In a robot's wrist, a belt pulley drives the tool's turn through two equal bevel gears at right angles. You have the one on the pulley's shaft. Datum: the point where the axes cross; z points out to the pulley; mm.

- Mating gear: 16 teeth, module 1.5, 35° left-hand spiral, 0.1 backlash for the pair.
- Ball bearing 15 × 28 × 7 at z 16 to 23, with a 0.5 shim on its gear side.
- Seal lip for Ø10, z 39 to 46.
- Ball bearing 8 × 16 × 5, z 48.7 to 53.7, then a pulley with an 8 mm bore to z 62.2 and a 2 mm keyway. An M3 screw with a washer closes the end.
- It must go in from the pulley's side through a 26 mm bore.

Speed reaches 5,100 rpm and torque 1 N m. In one direction the spiral pulls the gears together. Grease-lubricated as far as the seal. 400 a year.

Equal gears at 90° fix 16 teeth of module 1.5 on a 45° cone, with the opposite spiral hand to the mate. Gear and shaft are one piece, since a separate bore would leave little metal under such small teeth.

The blank is 25.2 mm across, so it passes the 26 mm bore. A shoulder at z 15.5 backs the shim that sets the mesh. Behind the bearing a groove takes a snap ring, which holds the shaft when the spiral pulls it inward.

The stem then steps down to 10 mm for the seal and 8 mm for the outer bearing and pulley. It ends at z 62.0, 0.2 mm inside the pulley's seat, so the end screw clamps pulley and bearing. The 10 mm step has a chamfer of only 0.2 mm, from 9.6 mm, because the outer bearing's inner ring bears on its face: a seal's usual lead-in, from 8.5 mm, would leave that ring almost nothing. The seal's free lip is narrower than 9.6 mm, and the bare step may cut it. So the seal goes on over a thin tapered sleeve that covers the step, and the sleeve is drawn off over the shaft's end before the outer bearing goes on.

16MnCr5 gives hard flanks over a tough core. The blank is turned, and teeth and keyway are milled. It is case-hardened except at the threaded end, its seats and the seal's track are ground, the track without lead, and the teeth are lapped with their mate.

A grinding wheel leaves a radius in the corner at z 15.5. The shim clears the seat by only 0.05 mm all round, so in a plain corner it would not lie flat. A relief groove is therefore turned there before hardening, 1 mm wide along the seat, 0.3 mm up the shoulder and 0.1 mm deep into both. It has room for a wheel with a 0.2 mm corner. The shim keeps a flat shoulder from 15.6 to 18.1 mm across, and the bearing gives up 0.5 mm of its 7 mm seat.

The model, in build123d:

```python
"""Bevel pinion."""

import math
from collections import namedtuple
from build123d import *

X = Vector(1, 0, 0)
Z = Vector(0, 0, 1)
PITCH = {3: 0.5, 4: 0.7, 5: 0.8, 6: 1, 8: 1.25, 9.728: 0.907, 10: 1.5, 12: 1.75, 14: 1, 25: 1.5, 30: 1.5}
PLAY = 0.03
SNUG = 0.006
SLIP = 0.01  # off the seat that the outer bearing and the pulley slide onto
NIP = 0.2  # from the shaft's end to the end of the pulley's seat, so that the end screw clamps pulley and bearing
Holes = namedtuple("Holes", "at out d depth kind through sink above", defaults=("drill", False, None, 0))  # kind: drill, tap, ream, countersink; sink: (d, depth)
Bore = namedtuple("Bore", "at out steps fits above", defaults=((), 6))  # steps: (d, depth); depth 0 is a spot face
Flat = namedtuple("Flat", "at out along size r above", defaults=(10.5, 6))
Groove = namedtuple("Groove", "at out d width")  # in a bore; "at" lies on its deeper flank
Slots = namedtuple("Slots", "at out along d travel depth")  # round-ended; travel is from centre to centre
Turned = namedtuple("Turned", "outside inside edge", defaults=((), 0.4))  # steps (d, length) along z, here from the end of the gear blank at z = 14; d = 0 inside is solid


def polar(r, degrees, z=0):
    return Vector(r * math.cos(math.radians(degrees)), r * math.sin(math.radians(degrees)), z)


def frame(origin, z_dir, x_dir=None):
    return (Plane(origin=origin, z_dir=z_dir) if x_dir is None else Plane(origin, x_dir, z_dir)).location


T_INPUT_SEAL = (10, 22, 7)  # goes on over a tapered sleeve, which keeps its lip off the 10 mm step
PULLEY_KEY, PULLEY_KEYWAY = (2, 6), (2.8, 5.1)  # DIN 6885: the key's width and length; the keyway's floor in the shaft and roof in the pulley, from the axis
INPUT_BEARING = 48.7
CIRCLIP_Y = 23
PILOT_SEAT, HUB_SEAT, INPUT_SEAT, BEVEL_SEAT = GROUND_SEATS = 5 + SNUG, 7.98, 8 - SLIP, 15 + SNUG
PULLEY_END = [(INPUT_SEAT, 13.5 - NIP)]  # bearing and pulley, clamped together by the end screw
BEVEL_MODULE, BEVEL_TEETH, BEVEL_BACKLASH = 1.5, 16, 0.1  # the pair's backlash, half off each gear
BEVEL_SPIRAL, BEVEL_MIDDLE, PINION_HAND = 35, 15, 1  # the spiral angle holds so far from the apex; the gear has the other hand
BEVEL_FLANK, BEVEL_ROOT = (1.4, 0.9, 0.45, 0.05, -0.3, -0.6), 0.45  # in modules: heights over the pitch cone, and the round root below the last
BEVEL_BLANK = [(10.5, 9), (12.6, 10.8), (12.6, 11.4), (10, 14)]  # radius, and distance from the cones' apex
STEM_GROOVE, STEM_LAND = (14.4, 1.3), (15 - PLAY, 1.5)  # a snap ring behind the inner bearing takes the thrust that draws the gear into mesh
STEM_SEAT, STEM_LOCK = [(BEVEL_SEAT, 7.5), STEM_GROOVE, STEM_LAND], STEM_GROOVE[1] + STEM_LAND[1]
PINION_STEM = Turned([(18.5, 1.5), *STEM_SEAT, (T_INPUT_SEAL[0], INPUT_BEARING - CIRCLIP_Y - STEM_LOCK), *PULLEY_END], edge=0.2)
SEAT_RELIEF = (0.1, 1, 0.3)  # for the grinding wheel's corner, so that the shim lies flat: depth into seat and shoulder, length along the seat, height up the shoulder


def pulley_end(z):
    return {"keyway": Slots([(4, 0, z - 4.1)], X, Z, PULLEY_KEY[0], PULLEY_KEY[1] - PULLEY_KEY[0], 4 - PULLEY_KEYWAY[0]), "end thread": Holes([(0, 0, z)], Z, 3, 7.5, "tap")}


SHAFT_END_Y = INPUT_BEARING + PULLEY_END[0][1]
PINION_OPS = pulley_end(SHAFT_END_Y)


def outline(plane, corners):
    """A polygon; a corner with a third number is rounded by that radius."""
    with BuildSketch(plane) as sketch:
        with BuildLine():
            Polyline(*[c[:2] for c in corners], close=True)
        make_face()
        for c in corners:
            if len(c) > 2:
                fillet(sketch.vertices().sort_by_distance((c[0], c[1], 0))[0], c[2])
    return sketch.sketch


def oblong(plane, size, r, at=(0, 0)):
    with BuildSketch(plane) as sketch:
        with Locations(at):
            RectangleRounded(*size, r)
    return sketch.sketch


def slot(plane, op):
    with BuildSketch(plane) as sketch:
        SlotCenterToCenter(op.travel, op.d)
    return sketch.sketch


def contour(steps, edge, inside=False, z=0, ends=(9, 9)):
    """(radius, z) along turned steps, with a lead-in chamfer on each edge that stands proud."""
    sign, line = -1 if inside else 1, []
    for k, (d, length) in enumerate(steps):
        proud = [sign * (d - steps[j][0]) / 2 if 0 <= j < len(steps) else ends[j > 0] for j in (k - 1, k + 1)]
        first, last = [edge if d > 6 * inside and p > 1.5 * edge and length > 1.5 * edge else 0 for p in proud]
        line += [(d / 2 - sign * first, z)] * bool(first) + [(d / 2, z + first), (d / 2, z + length - last)] + [(d / 2 - sign * last, z + length)] * bool(last)
        z += length
    return line


def drill_size(holes):
    return round(holes.d - (PITCH[holes.d] if holes.kind == "tap" else 0.2 * (holes.kind == "ream")), 1)


def drilled_depth(holes):
    """How deep the drill's full diameter goes."""
    return holes.depth + 0.6 * holes.through + (2 * PITCH[holes.d] if holes.kind == "tap" else 1.5 * (holes.kind == "ream"))


def cutter(op):
    """What one hole, bore or groove takes away, with its mouth on z = 0."""
    if isinstance(op, Bore):
        line, top = [(0, op.above)], op.above
        for d, depth in op.steps:
            mouth = min(top, 0)
            lead = [(d / 2 + 0.5, top)] * (top > 0) + [(d / 2 + 0.5, mouth), (d / 2, mouth - 0.5)] if d in op.fits else [(d / 2, top)]
            line, top = line + lead + [(d / 2, -depth)], -depth
        line.append((0, top))
    elif isinstance(op, Groove):
        line = [(0, op.width), (op.d / 2, op.width), (op.d / 2, 0), (0, 0)]
    else:
        r, deep, top = drill_size(op) / 2, drilled_depth(op), op.above + 0.5
        cone = (op.sink[0] - op.d) / 2 if op.kind == "countersink" else 0
        line = [(0, top)] + ([(op.sink[0] / 2, top), (op.sink[0] / 2, -op.sink[1]), (op.d / 2, -op.sink[1] - cone)] if op.sink else [(op.d / 2, top)])
        if op.through:
            line += [(op.d / 2, -op.depth - 0.6), (0, -op.depth - 0.6)]
        else:
            line += [(op.d / 2, -op.depth), (r, -op.depth)] * (op.kind != "drill") + [(r, -deep), (0, -deep - 0.364 * r)]
    with BuildPart() as tool:
        revolve(outline(Plane.XZ, line), Axis.Z)
    return tool.part


def machine(*ops):
    """Cuts faces, bores and holes from the part that is being built."""
    for op in ops:
        if isinstance(op, Flat):
            extrude(oblong(Plane(op.at, op.along, op.out), op.size, op.r), op.above, mode=Mode.SUBTRACT)
        elif isinstance(op, Slots):
            for at in op.at:
                extrude(slot(Plane(at, op.along, op.out).offset(-op.depth), op), op.depth + 0.5, mode=Mode.SUBTRACT)
        else:
            tool = cutter(op)
            with Locations(*[frame(p, op.out) * Rot(0, 0, 17) for p in (op.at if isinstance(op, Holes) else [op.at])]):
                add(tool, mode=Mode.SUBTRACT)


def involute(module, teeth, radius, backlash):
    """Half the angle, in radians, that a 20 degree tooth spans at a radius."""
    base, spread = module * teeth / 2 * math.cos(math.radians(20)), lambda a: math.tan(a) - a
    return (math.pi / 2 - backlash / module) / teeth + spread(math.radians(20)) - spread(math.acos(min(1, base / radius)))


def bevel_ray(height, side):
    """A line of a tooth gap's flank, so many modules above the pitch cone: where it passes z = 1 on its way from the apex."""
    teeth = BEVEL_TEETH * math.sqrt(2)
    cone = BEVEL_MODULE * teeth / 2
    half = math.pi / BEVEL_TEETH - math.sqrt(2) * involute(BEVEL_MODULE, teeth, cone + height * BEVEL_MODULE, BEVEL_BACKLASH / 2)
    return polar(math.tan(math.pi / 4 + math.atan(height * BEVEL_MODULE / cone)), side * math.degrees(half), 1)


def bevel_gap():
    """These lines round one gap: down a flank, through the root and up the other."""
    half = [(h, 1) for h in BEVEL_FLANK] + [(BEVEL_FLANK[-1] - BEVEL_ROOT * p.Y, p.X) for p in (polar(1, 30), polar(1, 60))]
    return [bevel_ray(*p) for p in half + [(BEVEL_FLANK[-1] - BEVEL_ROOT, 0)] + [(h, -side) for h, side in half[::-1]]]


def on_spiral(at, hand):
    """A point of a straight tooth, turned about the axis to its place on the spiral."""
    return at.rotate(Axis.Z, hand * math.degrees(math.sqrt(2) * math.tan(math.radians(BEVEL_SPIRAL)) * (at.length / BEVEL_MIDDLE - 1)))


def bevel_profile(stem):
    return BEVEL_BLANK + contour(stem.outside, stem.edge, z=BEVEL_BLANK[-1][1], ends=(0, 9))


stem = PINION_STEM
ops = PINION_OPS
hand = PINION_HAND

profile = bevel_profile(stem)
seat, shoulder = BEVEL_SEAT / 2, BEVEL_BLANK[-1][1] + stem.outside[0][1]
deep, along, high = SEAT_RELIEF
relief = [(seat - deep, shoulder - deep, 2 * deep), (seat - deep, shoulder + along), (seat + high, shoulder + along), (seat + high, shoulder - deep)]
sections = [[on_spiral(ray * z, hand) for ray in bevel_gap()] for z in range(BEVEL_BLANK[0][1] - 1, BEVEL_BLANK[-1][1] + 2)]
gap = Solid.make_loft([Wire([Edge.make_spline(points, parameters=list(range(len(points)))), Edge.make_line(points[-1], points[0])]) for points in sections])
with BuildPart() as gear:
    revolve(outline(Plane.XZ.rotated((0, 0, 180 / BEVEL_TEETH + 90)), [(0, profile[0][1]), *profile, (0, profile[-1][1])]), Axis.Z)
    revolve(outline(Plane.XZ, relief), Axis.Z, mode=Mode.SUBTRACT)
    with PolarLocations(0, BEVEL_TEETH):
        add(gap, mode=Mode.SUBTRACT)
    machine(*ops.values())

result = gear.part
```
